A slotted light sensor marks each end of a lift's travel. Its small circuit board stands edge-on to a leg of the drive, and this bracket holds it. Datum is the point on the board's back opposite the middle of the light beam, which runs parallel to the board, toward the leg; sizes from the beam start at that point. The board takes two M2 screws, 7 mm behind the beam, 6 below and 12 above it. The sensor's solder pins stick out of the board's back close around the beam. The leg's front face is 10.5 behind the beam. It has an M3 thread 12.5 mm from the board's back and 3 above the beam, and an upright groove 5 wide, 2 deep and 22 long, centred at that height and 5.5 from the board. The trip height must adjust by 1 mm up and down without the board turning. At the other end of travel the board is mounted upside down. Only a hand pulling the plug loads it. That makes 600 brackets a year.

One screw and a key do the job: the key keeps the bracket upright while it slides, and the screw locks it. The key is 4.95 mm wide, 15 long and 1.5 high, so it slides in the groove without touching its floor. The M3 hole is a slot with 2 mm of movement.

I mill the bracket with its key from 6061-T6 flat bar. It is 24 mm high. Next to the board it is 6 mm thick, to take M2 threads 5.5 mm deep in its edge; under the M3 head it thins to 3 mm.

Everything is symmetrical about the M3 screw's height, 3 mm above the beam. That lets the same piece carry the board either way up. The pocket for the solder pins, 2.5 mm deep and 13 high, therefore covers both places where the sensor can be.

The part in CadQuery (millimetres):

```python
"""Limit bracket."""

import cadquery as cq

PITCH = {1.6: 0.35, 2: 0.4, 2.5: 0.45, 3: 0.5, 4: 0.7, 5: 0.8, 6: 1}
CLEAR = {2: 2.2, 2.5: 2.9, 3: 3.4, 4: 4.5, 5: 5.5, 6: 6.6, 8: 9}
COLUMN_Y = 178
LEG_Y = (-11, 19.5)
CUTTER_R = 3.2  # inside corners of milled outlines
LIMIT_Y = 156.5
LIMIT_BACK = COLUMN_Y + LEG_Y[0] - LIMIT_Y
LIMIT_HOLE_Y = 7
LIMIT_HOLE_Z = (-6, 12)
LIMIT_RELIEF = (2.5, 13)
LIMIT_SCREW_X, LIMIT_SCREW_Z, LIMIT_FOOT_T, LIMIT_FOOT_L, LIMIT_BRACKET_H, LIMIT_RIB = -12.5, sum(LIMIT_HOLE_Z) / 2, 3, 16.5, 24, (8.5, 6)
LIMIT_KEY_X, LIMIT_KEY_W, LIMIT_KEY_L, LIMIT_KEY_H, LIMIT_SET = -5.5, 5, 15, 1.5, 1  # the bracket's key slides in the leg, to set the trip height


def drilled(points, diameter, depth):
    """Drills that enter the face at x = 0, at (y, z) points."""
    return cq.Workplane("YZ").pushPoints(points).circle(diameter / 2).extrude(-depth)


def tapped(points, thread, depth):
    """Blind threads, with the core hole three pitches deeper."""
    core = drilled(points, thread - PITCH[thread], depth + 3 * PITCH[thread])
    return drilled(points, thread, depth).union(core)


bracket = (
    cq.Workplane("XY", origin=(-LIMIT_FOOT_L / 2, LIMIT_BACK - LIMIT_FOOT_T / 2, LIMIT_SCREW_Z))
    .box(LIMIT_FOOT_L, LIMIT_FOOT_T, LIMIT_BRACKET_H)
)
rib = (
    cq.Workplane("XY", origin=(-LIMIT_RIB[0] / 2, LIMIT_BACK - LIMIT_RIB[1] / 2, LIMIT_SCREW_Z))
    .box(LIMIT_RIB[0], LIMIT_RIB[1], LIMIT_BRACKET_H)
)
relief = (  # clears the sensor's solder pins
    cq.Workplane("XZ", origin=(CUTTER_R, 0, LIMIT_SCREW_Z))
    .rect(2 * (LIMIT_RELIEF[0] + CUTTER_R), LIMIT_RELIEF[1])
    .extrude(-LIMIT_BACK)
    .edges("|Y")
    .fillet(CUTTER_R)
)
slot = (
    cq.Workplane("XZ", origin=(LIMIT_SCREW_X, 0, LIMIT_SCREW_Z))
    .slot2D(2 * LIMIT_SET + CLEAR[3], CLEAR[3], 90)
    .extrude(-LIMIT_BACK)
)
key = (
    cq.Workplane("XY", origin=(LIMIT_KEY_X, LIMIT_BACK + LIMIT_KEY_H / 2, LIMIT_SCREW_Z))
    .box(LIMIT_KEY_W - 0.05, LIMIT_KEY_H, LIMIT_KEY_L)
)
bracket = (
    bracket.union(rib)
    .cut(relief)
    .cut(slot)
    .union(key)
    .cut(tapped([(LIMIT_HOLE_Y, z) for z in LIMIT_HOLE_Z], 2, 5.5))
)

result = bracket
```
